- Closes the front of an aluminium beam housing and carries the scan head on a tubular neck.
- Datum: middle of the housing's lower edge; x to the right, z up.
- Housing: 86 mm wide, 108 mm high, upper corners bevelled 12 mm. Only its base has threads here: M4 at x ±21, z 5 and x ±32, z 17.
- Beam axis at z 46. The neck has a pilot 23.96 mm across and 4 mm long, a 56 mm flange, four M4 threads 23 mm above, below and beside the axis, and a 4 mm dowel hole at x 16, z 30. Its screws are driven from inside.
- Two finished leads, 6 and 4 mm, enter at x 14, z 91 and 98, in a slit grommet 12 mm wide. Their plugs are larger than the grommet.
- Load: 50 N of optics plus a 200 N push down, 128 mm in front of the plate's outer face.
- 200 a year.

This plate sets where the beam leaves the housing, so the neck's seat and the screw holes are milled together in 8 mm 6061 plate. A 24 mm bore centres the pilot, and a pressed dowel fixes the neck's rotation.

The load acts 128 + 8 = 136 mm in front of the joint with the housing. It tips the plate forward with 250 x 0.136 = 34 N m, held only by the four low screws. Turning about the lower edge, each upper one takes about 920 N, modest for M4. They sit just below the neck's flange, so little of the plate is left to bend between them. Their heads are sunk 4 mm.

The leads can't be threaded through a hole with their plugs on. A 12 mm notch, open at the top, lets the grommet slide down round them.

The outline stands 0.5 mm proud of the housing at sides and top, which hides small differences in the profiles.

The model, in build123d:

```python
"""Beam front plate."""

from build123d import *

CLEAR = {3: 3.4, 4: 4.5, 5: 5.5, 6: 6.6, 8: 9, 12: 13.5}
COUNTERBORE = {3: 6.5, 4: 7.5, 5: 9.5, 6: 11}
LEAD_IN = 0.5
DOWEL_PRESS = 3.98
BEAM_W = 86
BEAM_H = 108
BEAM_END = 8
BEAM_BEVEL = 12
RAY_Z = 46
BEAM_SCREWS = [(-32, 17), (-21, 5), (21, 5), (32, 17)]
SCANNER_LEAD_AT = (14, 91)
SCANNER_NOTCH = 12
NECK_PILOTS = ((24, 4), (18, 3))
NECK_REAR_SCREWS = [(23, 0), (0, 23), (-23, 0), (0, -23)]
NECK_REAR_DOWEL = (16, -16)
NORMALS = {"+x": (1, 0, 0), "-x": (-1, 0, 0), "+y": (0, 1, 0), "-y": (0, -1, 0), "+z": (0, 0, 1), "-z": (0, 0, -1)}
PLANES = {"x": Plane.YZ, "y": Plane.XZ, "z": Plane.XY}
DOWN = (Align.CENTER, Align.CENTER, Align.MAX)
CUT = Mode.SUBTRACT


def on(side, at, points=((0, 0),)):
    """Places on the face that looks toward side; a point gives the other two coordinates, in the order x, y, z."""
    k = "xyz".index(side[1])
    return [Plane((*p[:k], at, *p[k:]), x_dir=(0, 1, 0) if k == 0 else (1, 0, 0), z_dir=NORMALS[side]).location for p in points]


def shifted(points, by):
    return [(x + by[0], y + by[1]) for x, y in points]


def symmetric(half):
    """A whole outline from its right half."""
    return half + [(-p[0], *p[1:]) for p in reversed(half) if p[0]]


def outline(points):
    """A polygon; a third number rounds that corner."""
    with BuildSketch() as sketch:
        Polygon(*[p[:2] for p in points], align=None)
        for x, y, radius in (p for p in points if len(p) == 3):
            fillet(sketch.vertices().sort_by_distance((x, y, 0))[0], radius)
    return sketch.sketch


def slots(points, length, width, angle=0):
    with BuildSketch() as sketch:
        with Locations(*points):
            SlotCenterToCenter(length, width, rotation=angle)
    return sketch.sketch


def prism(sketch, axis, start, end, mode=Mode.ADD):
    """Extrudes a sketch along an axis, from start to end."""
    way = Vector(NORMALS["+" + axis])
    extrude(Pos(way * start) * (PLANES[axis] * sketch), end - start, dir=way, mode=mode)


def bore(places, d, depth, lead=0):
    with Locations(*places):
        Cylinder(d / 2, depth, align=DOWN, mode=CUT)
        if lead:
            Cone(d / 2, d / 2 + lead, lead, align=DOWN, mode=CUT)


def counterbored(places, m, depth, sunk):
    bore(places, CLEAR[m], depth)
    bore(places, COUNTERBORE[m], sunk)


def beam_end():
    side, top = BEAM_W / 2 + 0.5, BEAM_H + 0.5
    prism(outline(symmetric([(side, 0, 2), (side, top - BEAM_BEVEL, 4), (side - BEAM_BEVEL, top, 4)])), "y", 0, BEAM_END)


with BuildPart() as plate:
    beam_end()
    counterbored(on("-y", 0, BEAM_SCREWS), 4, BEAM_END, 4)
    bore(on("-y", 0, [(0, RAY_Z)]), NECK_PILOTS[0][0], BEAM_END, LEAD_IN)
    bore(on("-y", 0, shifted(NECK_REAR_SCREWS, (0, RAY_Z))), CLEAR[4], BEAM_END)
    bore(on("-y", 0, shifted([NECK_REAR_DOWEL], (0, RAY_Z))), DOWEL_PRESS, BEAM_END)
    prism(slots(shifted([SCANNER_LEAD_AT], (0, 10)), 20, SCANNER_NOTCH, 90), "y", 0, BEAM_END, CUT)

result = plate.part
```
